The operator console of a driverless truck is a flat steel box whose front comes off for service. Four of these parts hold the front at its corners, 48 mm from the box's back. The front also lies on the edges of the side walls, which rise by the same 48 mm. Each stands 22 mm from the nearest side walls' inner faces. An M4 screw, 10 mm long, passes through the 2 mm front into each. A blow on the stop button may put 300 N on a single one. At 200 trucks a year, 800 are needed.

Height is what matters here: all four must stand as tall as the side walls, or the front would bow when its screws are tightened. So each is turned to 48 mm from 10 mm bright bar, with both ends faced and chamfered by 0.5 mm.

The M4 screw reaches 8 mm into the pillar, two diameters. Its hole is 13 mm deep, which leaves room for the tap's lead and for chips. Around the thread 3 mm of steel remain.

A 300 N blow on the full section is only 4 MPa, so strength doesn't set the diameter. Ten millimetres give the foot a useful weld on the back plate and keep well clear of the walls. S235 welds without trouble, and the pillar is painted after welding.

CAD program (build123d, mm):

```python
"""Console pillar."""

from functools import cache
from build123d import *

UP = (0, 0, 1)
DOWN = (0, 0, -1)
LEAD_IN = 0.5
CONSOLE_D = 50
CONSOLE_T = 2
PILLAR_D = 10


def outline(points):
    """A closed sketch through (x, y) or (x, y, corner radius)."""
    with BuildSketch() as sketch:
        Polygon(*[p[:2] for p in points], align=None)
        for p in points:
            if len(p) > 2:
                fillet(sketch.vertices().sort_by_distance((p[0], p[1], 0))[0], p[2])
    return sketch.sketch


def boss(spots, d, height, way=UP, mode=Mode.ADD):
    with Locations(*[Plane(Vector(*p), z_dir=way) for p in spots]):
        Cylinder(d / 2, height, align=(Align.CENTER, Align.CENTER, Align.MIN), mode=mode)


def drill(spots, d, depth, way=DOWN):
    boss(spots, d, depth, way, Mode.SUBTRACT)


def turn(profile, mode=Mode.ADD):
    """Revolves (radius, z) about z."""
    revolve(Plane.XZ * outline(profile), Axis.Z, mode=mode)


def steps(*lengths, start=0, lead_in=LEAD_IN, bevel=0):
    """The profile of a shaft of (diameter, length) steps, chamfered at both ends, or bevelled for a weld at the first."""
    points, z, first = [], start, bevel or lead_in
    for d, length in lengths:
        points += [(d / 2, z), (d / 2, z := z + length)]
    (r0, z0), (r1, z1) = points[0], points[-1]
    return [(0, z0), (r0 - first, z0), (r0, z0 + first), *points[1:-1], (r1, z1 - lead_in), (r1 - lead_in, z1), (0, z1)]


CONSOLE_PILLAR = steps((PILLAR_D, CONSOLE_D - CONSOLE_T))


@cache
def make_console_pillar():
    with BuildPart() as part:
        turn(CONSOLE_PILLAR)
        drill([(0, 0, CONSOLE_D - CONSOLE_T)], 4, 13)
    return part.part


result = make_console_pillar()
```
